This shell is the turning outside of a lift motor: it joins magnets, shaft and propeller, and passes on 72 N of lift and 2.8 N m at up to 4,400 rpm, in rain. Down from the propeller's seat, a bearing shim meets it at 6 mm, a bonded steel magnet ring 86.96 across lies from 17 to 27, and fixed parts reach up to 7 inside a 26 mm circle and to 13.5 inside 81; a fixed foot 74 across starts at 36.5 and needs cooling air. A 10.005 mm shaft passes through the centre with a 14 mm head resting on the seat, and the propeller has four M3 screws on a 23 mm circle, 24° either side of its long axis. Outside it may measure 92 mm; 600 are made a year.

Everything here is round and must run true, so I turn it from 6061-T6. Magnet seat and shaft bore are cut in one chucking, so they share an axis. The steel ring carries the magnetism, which leaves the shell free to be light.

The ring's seat is 87 mm, with 0.04 of play for glue, and ends at a shoulder 17 mm down that sets its height. The outside is 89 mm: 1.0 mm of wall round the ring, 1.4 above it, less 0.2 at shallow outside grooves.

The top has no vents, so rain runs off. It thickens from 1.3 mm at the rim to 2.5 near the middle. A hub 30 mm across is 6 mm thick, which gives the M3 threads 12 turns. The shaft is pressed in with 0.035 mm, and lift pulls the hub up against its head, so the press fit doesn't carry it. The mouth ends 2 mm above the foot, and air passes there.

The model, in build123d:

```python
"""Motor bell. z points up to the propeller, whose seat is at z = 54; a depth below the seat is 54 - z."""

import math
from build123d import *

STANDING = (Align.CENTER, Align.CENTER, Align.MIN)
Z = Vector(0, 0, 1)
SIDES = (1, -1)


def polar(radius, angle):
    return radius * math.cos(math.radians(angle)), radius * math.sin(math.radians(angle))


def corners(x, y, centre=(0, 0)):
    return [(centre[0] + i * x, centre[1] + j * y) for i in SIDES for j in SIDES]


def level(points, z):
    return [(x, y, z) for x, y in points]


def outline(points, plane=Plane.XY):
    """A closed sketch through (u, v) or (u, v, corner radius)."""
    area = sum(a[0] * b[1] - a[1] * b[0] for a, b in zip(points, [*points[1:], points[0]]))
    with BuildSketch(plane) as flat:
        Polygon(*(p[:2] for p in points[:: 1 if area > 0 else -1]), align=None)
        for u, v, radius in (p for p in points if len(p) > 2):
            fillet(flat.vertices().sort_by_distance((u, v, 0))[0], radius)
    return flat.sketch


def spin(profile, mode=Mode.ADD):
    """Revolves a half section of (radius, z)."""
    revolve(outline(profile, Plane.XZ), Axis.Z, mode=mode)


def bosses(points, way, d, length, mode=Mode.ADD):
    with Locations(*(Plane(p, z_dir=way).location for p in points)):
        Cylinder(d / 2, length, align=STANDING, mode=mode)


def holes(points, way, d, depth):
    bosses(points, way, d, depth, Mode.SUBTRACT)


def ring_section(bore, d, z0, z1):
    return [(bore / 2, z0), (d / 2, z0), (d / 2, z1), (bore / 2, z1)]


def make_grooved(profile, *grooves):
    """A turned piece with outside grooves of (floor diameter, from, to)."""
    with BuildPart() as piece:
        spin(profile)
        for d, z0, z1 in grooves:
            spin(ring_section(d, d + 4, z0, z1), Mode.SUBTRACT)
    return piece.part


STATOR_Z = 28
STACK = 8
SHAFT_D = 10
BEARING_W = 6
UPPER_BEARING = 41
SPACER_T = 1
BELL_D, BELL_LOW, BELL_CEILING, BELL_TOP = 89, 19.5, UPPER_BEARING + BEARING_W + SPACER_T, 54
FLUX_D = 87
FLUX_Z = (STATOR_Z - 1, STATOR_Z + STACK + 1)
HUB_SCREWS = corners(*polar(11.5, 24))
HUB_SEAT_D = 30
BELL_SECTION = [
    (FLUX_D / 2, BELL_LOW), (BELL_D / 2, BELL_LOW), (BELL_D / 2, BELL_CEILING + 0.5), (BELL_D / 2 - 0.8, BELL_CEILING + 1.3), (HUB_SEAT_D / 2, BELL_TOP - 3.5), (HUB_SEAT_D / 2, BELL_TOP),
    (SHAFT_D / 2 + 0.3, BELL_TOP), (SHAFT_D / 2 - 0.015, BELL_TOP - 0.3), (SHAFT_D / 2 - 0.015, BELL_CEILING), (FLUX_D / 2 - 0.4, BELL_CEILING), (FLUX_D / 2 - 0.4, FLUX_Z[1]), (FLUX_D / 2, FLUX_Z[1])]
BELL_GROOVES = [(BELL_D - 0.4, z, z + 0.7) for z in (22, 43, 45.5)]

with BuildPart() as bell:
    add(make_grooved(BELL_SECTION, *BELL_GROOVES))
    holes(level(HUB_SCREWS, BELL_CEILING), Z, 3, BELL_TOP - BELL_CEILING)

result = bell.part
```
